A soft valve leaf, 0.8 mm thick at its edge and 71 mm wide, has to be held down under water in a pool robot's dirt tray. It lies on two 6 mm bosses, 40 mm apart and joined by a 1.6 mm rib, which take 2.9 mm thread-forming screws; around each screw the leaf has a 5 mm hole. Nothing may reach more than 5 mm from the line of the screws toward the valve's mouth, where the leaf bends. The water pulls on the leaf with 6 N at most, but the grip must not depend on how hard the screws are driven. Each year 100,000 are fitted.

Screws driven straight onto rubber squeeze it out and then work loose. The bar therefore carries two collars, 4.9 mm across and 0.65 mm long, that pass through the leaf's holes and land on the bosses. The screws clamp plastic on plastic, and at the screws the 0.8 mm leaf is always pinched by the same 0.15 mm. Between them the pinch is less. Rubber of some 2 MPa, squeezed that far on the 1.6 mm rib, pushes back with 2 x 0.15 / 0.8 x 1.6 = 0.6 N/mm, which would bow the bar by 0.19 mm over its 40 mm span even with both ends held rigid. Midway about 0.05 mm of pinch is left at best; what keeps the leaf from slipping out is the collars in its holes.

The bar is 60 mm long, so it covers the leaf to 10 mm beyond each screw, and 7.5 mm wide. That puts its edge 3.75 mm from the screw line and leaves the bend free. It is 2.5 mm thick. The ends are round, with no corner to catch leaves. The leaf bends up against the long lower edge toward the mouth each time the valve opens, and a sharp edge there can cut the rubber. The lower edge therefore has a radius of 0.5 mm, and has it all round, because the bar can be fitted either way about. The flat that is left is 6.5 mm wide and still covers the 6 mm bosses.

The screw holes are 3.3 mm, which leaves 0.8 mm of wall in each collar. That is thin, but it works only in compression.

A plain two-plate mould makes it, since nothing is undercut. It parts at the bar's top face, away from the rubber. Without draft the bar's sides, the collars and the screw holes would drag on the steel; all of them widen toward the top at 0.6°, which changes their widths by less than 0.1 mm. ABS is strong enough for this load and cheap, though not stiff enough to keep the full pinch between the screws.

The model, in FreeCAD:

```python
"""Flap strip. Two collars pass through the flap, so that the screws clamp on solid plastic."""

import math
import FreeCAD as App
import Part
from FreeCAD import Vector

DRAFT = 0.6
SMALL_CLEAR = 3.3


def pairs(*places):
    return [(x, side * y) for x, y in places for side in (1, -1)]


INLET_T = 0.8
INLET_SQUEEZE = 0.15
STRIP_T = 2.5
STRIP_PITCH = 40
STRIP_COLLAR = 4.9


def pins(places, d, tip, root, draft=DRAFT):
    """Upright bosses or holes, d across at the level of their tip and growing by the draft toward their root."""
    wide = d / 2 + abs(root - tip) * math.tan(math.radians(draft))
    return [Part.makeCone(d / 2, wide, abs(root - tip), Vector(x, y, tip), Vector(0, 0, root - tip)) for x, y in places]


screws = pairs((0, STRIP_PITCH / 2))

# the mould parts at the top face
low = 7.5 / 2
high = low + STRIP_T * math.tan(math.radians(DRAFT))
end_y = (STRIP_PITCH + 20) / 2 - low
profile = Part.makePolygon([
    Vector(-low, -end_y, 0),
    Vector(low, -end_y, 0),
    Vector(high, -end_y, STRIP_T),
    Vector(-high, -end_y, STRIP_T),
    Vector(-low, -end_y, 0),
])
middle = Part.Face(profile).extrude(Vector(0, 2 * end_y, 0))
end = Part.makeCone(low, high, STRIP_T, Vector(0, end_y, 0), Vector(0, 0, 1), 180)
other_end = end.rotated(Vector(0, 0, 0), Vector(0, 0, 1), 180)
strip = middle.fuse([end, other_end]).removeSplitter()

# the flap bends up against this edge
strip = strip.makeFillet(0.5, [e for e in strip.Edges if e.CenterOfMass.z < 0.01])

strip = strip.fuse(pins(screws, STRIP_COLLAR, INLET_SQUEEZE - INLET_T, 0)).removeSplitter()
strip = strip.cut(pins(screws, SMALL_CLEAR, -1, STRIP_T))

result = strip
Part.show(result)
```
